An upright steel post at the front of a rover turns a few degrees each way in two plain bearings, and this part stops it from lifting out. The post is 35 mm across and ends 0.3 mm below the lower bearing's flange, which is 47 mm across; an M8 thread 22 mm deep runs up the post's axis from that end face. Allow 0.6 kN of lift on the post for when the linkage above pulls; the place is open to mud and spray, and 25 are needed a year.

A plain disc under one M8 screw does this job. At 44 mm across it reaches 4.5 mm past the post all round and stays inside the bearing's 47 mm flange. Inside its chamfer that ring has 450 mm² of face, so 0.6 kN presses on it with only 1.3 MPa.

The disc clamps against the post's end, not the bearing. The 0.3 mm gap therefore stays as end play, and the post turns freely however tight the screw is.

I make it 12 mm thick, so that a stock 30 mm screw has 18 mm in the 22 mm thread and can't bottom. It is turned from 6061 bar with a 9 mm hole and a small chamfer on both rims, and is left bare, as 6061 stands the wet.

The model, in FreeCAD:

```python
"""Post cap."""

import FreeCAD as App
import Part
from FreeCAD import Vector

CLEAR = {3: 3.4, 4: 4.5, 5: 5.5, 6: 6.6, 8: 9, 10: 11, 12: 12.5, 16: 16.5, 22: 22.5}
LEAD_IN = 0.8
POST_CAP_D = 44
POST_CAP_T = 12

cap = Part.makeCylinder(POST_CAP_D / 2, POST_CAP_T)
bore = Part.makeCylinder(CLEAR[8] / 2, POST_CAP_T + 2, Vector(0, 0, -1))
cap = cap.cut(bore)

# a lead-in on each outer corner
rims = [e for e in cap.Edges if isinstance(e.Curve, Part.Circle)]
cap = cap.makeChamfer(LEAD_IN, rims)

result = cap
Part.show(result)
```
